A robot's camera head hangs between two of these, one at each end of its hollow tilt shaft. The outer face of the shaft's ball bearing is the datum. The bearing's inner ring is 14.9 mm in diameter there, and its fixed outer flange, 23 mm, is flush with it. Outward from this face the shaft is a square of 9.9 mm across flats, with its corners rounded to 11.98 mm, and ends at 9.6 mm.

The head's sheet-metal leg, 2.28 mm thick, has its inner face at 9.9 mm, with three 4.5 mm holes on a 26 mm circle. With the head level, one of them is straight below the axis, in line with the middle of a flat of the shaft. A cable leaves through the middle. The head's cover leaves an opening 36 mm wide. The neck's cover, which does not tilt, stands from 0.9 to 3.4 mm, with a slot 22 mm wide for the hub. A slip clutch limits the torque to 8 N m, and one hub may have to take it all. The head must not rattle. We need 60 a year.

Torque has to pass from a square to a thin sheet leg without play. The hub is turned from 6061-T6, and its 10 mm square hole is broached. That leaves 0.1 mm on the shaft, which an M4 set screw in the rim takes up by pressing on one flat.

The rim is 34 mm in diameter and 6 mm thick, which fits the cover's opening. Three M4 threads on the 26 mm circle hold the leg. At 8 N m each screw carries 8 / (3 × 0.013) = 205 N.

Toward the bearing the hub steps down to 20 mm, then to a nose of 14.6 mm that is 1 mm long. The 20 mm step turns in the neck cover's slot with 1 mm to spare on each side, and the rim stays 0.5 mm outside that cover. The nose touches only the inner ring, so the hub does not rub on the fixed flange. The corners of the square hole have a 1.5 mm radius and still clear the shaft's rounded ones. The hole runs right through, so the cable can leave along the axis.

The model, in build123d:

```python
"""Tilt hub. z runs outward along the tilt shaft from its middle; the bearing's outer face, the datum, is z = 53.6."""

import math
from functools import cache
from build123d import *

TILT_SQUARE = 10
TILT_HUB_X = (53.6, 57.5, 63.5)
TILT_HUB_D = 34
TILT_HUB_PCD = 26


def polar(radius, degrees):
    return Vector(radius * math.cos(math.radians(degrees)), radius * math.sin(math.radians(degrees)))


def circle_of(diameter, count, start=45, centre=(0, 0)):
    return [Vector(centre) + polar(diameter / 2, start + 360 * k / count) for k in range(count)]


def level(z):
    return Plane.XY.offset(z)


def lengthwise(x):
    """A plane with y to the right and z up, which faces +x."""
    return Plane.YZ.offset(x)


def outline(points, plane=Plane.XY, radius=0, grow=0):
    points = [Vector(p) for p in points]
    turn = sum(a.cross(b).Z for a, b in zip(points, points[1:] + points[:1]))
    with BuildSketch(plane) as sketch:
        Polygon(*[(p.X, p.Y) for p in points[::1 if turn > 0 else -1]], align=None)
        if grow:
            offset(amount=grow, kind=Kind.INTERSECTION)
        if radius:
            fillet(sketch.vertices(), radius)
    return sketch.sketch


def oblong(u, v, plane=Plane.XY, radius=0):
    return outline([(u[0], v[0]), (u[1], v[0]), (u[1], v[1]), (u[0], v[1])], plane, radius)


def discs(spots, diameter, plane=Plane.XY):
    with BuildSketch(plane) as sketch:
        with Locations(*spots):
            Circle(diameter / 2)
    return sketch.sketch


def half_section(outside, bore=(), edge=0.5):
    """Half of a turned piece's section, from steps (diameter, from z, to z) in rising order; its edges are chamfered."""
    outer, inner = ([Vector(d / 2, z) for d, *ends in steps for z in ends] for steps in (outside, bore or [(0, outside[0][1], outside[-1][2])]))
    ring = outer + inner[::-1]
    ring = [p for k, p in enumerate(ring) if p != ring[k - 1]]
    points = []
    for before, p, after in zip(ring[-1:] + ring, ring, ring[1:] + ring[:1]):
        broken = edge and p.X > 0 and (p - before).cross(after - p).Z > 0 and min((p - before).length, (after - p).length) > 2.4 * edge
        points += [p + (q - p).normalized() * edge for q in (before, after)] if broken else [p]
    return outline(points, Plane.XZ)


def drill(plane, spots, diameter, depth):
    """Holes that go down from the plane."""
    extrude(discs(spots, diameter, plane), -depth, mode=Mode.SUBTRACT)


TILT_SET_X = sum(TILT_HUB_X[1:]) / 2
TILT_HUB_SCREWS = circle_of(TILT_HUB_PCD, 3, 60)


@cache
def make_tilt_hub():
    nose, neck, face = TILT_HUB_X
    with BuildPart() as hub:
        revolve(half_section([(14.6, nose, nose + 1), (20, nose + 1, neck), (TILT_HUB_D, neck, face)], [(TILT_SQUARE - 0.2, nose, face)], 0.3), Axis.Z)
        extrude(oblong(*[(-TILT_SQUARE / 2, TILT_SQUARE / 2)] * 2, level(nose), 1.5), face - nose, mode=Mode.SUBTRACT)
        drill(level(face), TILT_HUB_SCREWS, 4, face - neck)
        drill(lengthwise(TILT_HUB_D / 2), [(0, TILT_SET_X)], 4, TILT_HUB_D / 2)
    return hub.part


result = make_tilt_hub()
```
